A toy drone's camera looks out through its nose, and needs a round surround that holds it and looks finished. Datum: the centre of the surround's front face, with distances measured back along the lens axis.

- The camera's lens barrel is 7 mm across. Its front lies 1.3 mm back, and its 8 mm square base starts 9 mm back. The glass is 3.2 mm across.
- The nose opening is 9.8 mm across, from 2.5 to 8.1 mm back. It is split into an upper and a lower half, which close round the surround. Behind it, the upper half's flat roof slopes toward the axis: it is 4.66 mm above the axis at 8.1 mm back and 4.56 mm at 8.5, where a recess for the camera's base begins.
- Behind the opening, two 1 mm ribs stand 6.6 mm either side of the axis. Their slots run from 7.77 to 9.03 mm back, and from 0.2 mm above the axis to 4.2 below.
- The camera goes in from the back, and must not turn or be pushed in by a finger.
- 50,000 a year.

The nose closes round this piece in two halves, so the shells can trap it and it needs no screws. It is an ABS tube, 9 mm long and 9.2 mm across at the front. It widens by 1 degree a side toward the back, and still clears the nose opening by about 0.15 mm. Just behind the opening a fully round tube would not fit: at 8.5 mm back it would reach 4.75 mm above the axis and the roof is at 4.56, so they would collide by 0.19 mm. The tube's last 1.2 mm therefore has a flat on top, 4.4 mm above the axis. It clears the roof by 0.16 mm and leaves a 0.7 mm wall over the bore.

Two ears at the back span 15.2 mm and are 4.4 mm high and 1.2 mm thick. They fill the ribs' slots, with 0.03 mm at each face, and so stop the surround from turning and from being pushed in. The round barrel could still do both in its bore, so the camera is glued to the surround, at its base and away from the glass.

The bore is 7.1 mm for the 7 mm barrel, and opens toward the back for easy entry. A 1.3 mm lip at the front stops the barrel. Its hole flares outward from 4.6 mm, clear of the glass. The front edge is rounded by 0.9 mm. With the ears at the very back, the mould parts there. The flat is open to the back, so the mould's rear half forms it without a slide.

The part in CadQuery (millimetres):

```python
"""Camera bezel."""

import math
import cadquery as cq

DRAFT = 1
BEZEL_D = 9.2
BEZEL_LENGTH = 9
BEZEL_FRONT = 1.3
BEZEL_BORE = 7.1
EAR_SPAN = 15.2
EAR_HEIGHT = 4.4
EAR = 1.2
EAR_DROP = 2
TOP_FLAT = 4.4  # above the lens axis


def tan(degrees):
    return math.tan(math.radians(degrees))


barrel = (
    cq.Workplane("XZ")
    .polyline([
        (0, -BEZEL_LENGTH),
        (BEZEL_D / 2 + BEZEL_LENGTH * tan(DRAFT), -BEZEL_LENGTH),
        (BEZEL_D / 2, 0),
        (0, 0),
    ])
    .close()
    .revolve(360, (0, 0), (0, 1))
    .faces(">Z").edges().fillet(0.9)
)

ears = (
    cq.Workplane("XY", origin=(0, -EAR_DROP, -BEZEL_LENGTH))
    .box(EAR_SPAN, EAR_HEIGHT, EAR, centered=(True, True, False))
)

# A flat on top, as long as the ears are thick, clears the roof behind the nose opening
top_flat = (
    cq.Workplane("XY", origin=(0, TOP_FLAT, -BEZEL_LENGTH))
    .box(BEZEL_D, 1, EAR, centered=(True, False, False))
)

bore = (
    cq.Workplane("XZ")
    .polyline([
        (0, 0),
        (4.6 / 2 + BEZEL_FRONT * tan(8), 0),
        (4.6 / 2, -BEZEL_FRONT),
        (BEZEL_BORE / 2, -BEZEL_FRONT),
        (BEZEL_BORE / 2, -3.5),
        (BEZEL_BORE / 2 + (BEZEL_LENGTH - 3.5) * tan(1.5), -BEZEL_LENGTH),
        (0, -BEZEL_LENGTH),
    ])
    .close()
    .revolve(360, (0, 0), (0, 1))
)

result = barrel.union(ears).cut(top_flat).cut(bore)
```
